The short tail of a foam-covered show animal needs a core so that it doesn't droop or get knocked off line. The tail hangs from the rear of a 50 mm square steel spine, which slopes 17° down toward the rear and has a free top face there.

From the rear end of that top face, the middle of the tail runs through these points: 73 mm back and 61 down; 122 back and 120 down; 159 back and 181 down. Its tip is 185 back and 236 down. At the third point the tail is only 50 mm wide, and the foam closes round the core. It carries just the covering, at most 10 N at its end, outdoors under a painted skin. Quantity: 20 a year.

A single bent rod does it: slim enough for a 50 mm tail, and easy for foam to close round. Mild steel of 8 mm diameter has a modulus of 50 mm³. With 10 N at 161 mm behind the spine the stress is 1.6 N m / 50 mm³ = 32 MPa, and the end sags by about half a millimetre.

The rod lies on the spine's top face for 60 mm, which gives two long weld runs. It goes on straight for 35 mm to the first corner, turns down by 35° with a 40 mm radius, and follows the tail's middle with a second bend of only 4°.

It ends 161 mm back and 184 mm down, about 57 mm short of the tip. The last stretch stays soft, so a knock there meets foam and not a rod end.

The model, in build123d:

```python
"""Tail rod. The origin lies on the ground under the animal's hips, with y forward and z up; the rear end of the spine's top face is at y = -65, z = 1281."""

import math
from build123d import *

HIP_Z, SPINE_SLOPE = 1275, 17
BOX_TUBE = 50
SPINE_FROM = -60
TAIL_D, TAIL_BEND_R, TAIL_ROD = 8, 40, [(-165, 1190), (-226, 1097)]
SPINE_VIEW = Pos(0, 0, HIP_Z) * Rot(X=SPINE_SLOPE)  # y along the spine


def point(view, *xyz):
    return (view * Pos(*xyz)).position


def bent_path(corners, radius):
    """Straights between the corners, joined by arcs."""
    corners = [Vector(c) for c in corners]
    edges, last = [], corners[0]
    for before, here, after in zip(corners, corners[1:], corners[2:]):
        come, go = (here - before).normalized(), (after - here).normalized()
        back = radius * math.tan(math.radians(come.get_angle(go) / 2))
        edges += [Edge.make_line(last, here - come * back), Edge.make_tangent_arc(here - come * back, come, here + go * back)]
        last = here + go * back
    return Wire([*edges, Edge.make_line(last, corners[-1])])


def tail_path():
    top = BOX_TUBE / 2 + TAIL_D / 2
    return [point(SPINE_VIEW, 0, 0, top), point(SPINE_VIEW, 0, SPINE_FROM - 35, top), *(Vector(0, *p) for p in TAIL_ROD)]


corners = tail_path()
radius = TAIL_BEND_R
d = TAIL_D
wall = 0

path = bent_path(corners, radius)
with BuildPart() as piece:
    with BuildSketch(Plane(Vector(corners[0]), z_dir=Vector(corners[1]) - Vector(corners[0]))):
        Circle(d / 2)
        if wall:
            Circle(d / 2 - wall, mode=Mode.SUBTRACT)
    sweep(path=path)

result = piece.part
```
